- Hinge end of a drone's folding arm: joins a carbon tube to a vertical hinge pin.
- Datum: the tube's axis, abreast of the pin; x runs outward.
- Tube: 40 outside, 37 bore, starts at x 14; 3 mm holes through both sides at x 58 fix its angle.
- Pin: 10 mm, 22 to the side of the tube's axis, in two flanged bushes, 12 outside, 12 long overall, flange 1 thick.
- The bushes' flanges run between cheeks 41.2 apart.
- The arm folds up to 112° toward the pin's side. Behind the pin the socket is clear to x −15.5.
- Power leads and a spray hose pass through along the axis: keep 24 clear inside a 2 mm thick edge bush.
- Rotor lift: 260 N up at x 738.
- Spray and grit; 8,000 a year.

Most of this shape is one constant section along the arm: a round body, a square-sided eye beside it and a round way for the leads. So it is extruded hollow in 6061-T6 and sawn to length; the spigot is turned, the eye's two flats are milled, and the holes are drilled and reamed. The lug is anodised before the tube is bonded on, because bare aluminium corrodes against carbon in the spray.

The block is 39 high. With two 1 mm bush flanges it fills 41 of the 41.2 between the cheeks. An extrusion of this size varies by some 0.3 either way, more than that play, so the eye is extruded 40 high and its flats are milled to 39, +0/−0.1. It ends 10 behind the pin, so its rear corner swings on a radius of 14.1 and clears the socket. The eye's corner at the tube's end swings on 17.2, but at 112° it has come only to x −14.5, which leaves 1 mm.

The lead way is 28, for the edge bush. That leaves 22 − 14 − 6 = 2 mm between it and the bush hole, the thinnest place.

The spigot is 36.8 in diameter and 55 long, with 0.1 a side for adhesive. At its root, 260 N × 724 mm / 3,250 mm³ = 58 MPa, far below yield. Two 3 mm dowel holes match the tube's and keep the rotor upright if the bond should slip.

The model, in CadQuery:

```python
"""Root lug. The hinge block, on a spigot that is bonded into the tube; leads and hose pass through its bore."""

import cadquery as cq

HINGE_OFFSET = 22
TUBE_FROM = 14
EYE_R = 10
EYE_HALF = 19.5
BUSH_D = 12
SPIGOT_L, SPIGOT_D, LUG_BORE, LUG_CHAMFER = 55, 36.8, 28, 1
DOWEL_X, DOWEL_D = 58, 3  # two dowels clock the tube on the lug; a sleeve bonded over the tube keeps them in

# The section, across (y) and up (z), with the eye's flats as milled
block = (
    cq.Workplane("YZ", origin=(-EYE_R, 0, 0))
    .moveTo(0, -EYE_HALF)
    .lineTo(HINGE_OFFSET + EYE_R, -EYE_HALF)
    .lineTo(HINGE_OFFSET + EYE_R, EYE_HALF)
    .lineTo(0, EYE_HALF)
    .threePointArc((-EYE_HALF, 0), (0, -EYE_HALF))
    .close()
    .extrude(EYE_R + TUBE_FROM)
    .edges("|X and >Y")
    .fillet(1)
)

lug = (
    block.faces(">X")
    .workplane(origin=(0, 0, 0))
    .circle(SPIGOT_D / 2)
    .extrude(SPIGOT_L)
    .faces(">X")
    .workplane(origin=(0, 0, 0))
    .hole(LUG_BORE)
    .faces(">X")
    .edges()
    .chamfer(LUG_CHAMFER)
)

bush_hole = cq.Workplane("XY", origin=(0, HINGE_OFFSET, 0)).circle(BUSH_D / 2).extrude(EYE_HALF + 1, both=True)
dowel_holes = cq.Workplane("XZ", origin=(DOWEL_X, 0, 0)).circle(DOWEL_D / 2).extrude(SPIGOT_D / 2 + 1, both=True)

result = lug.cut(bush_hole).cut(dowel_holes)
```
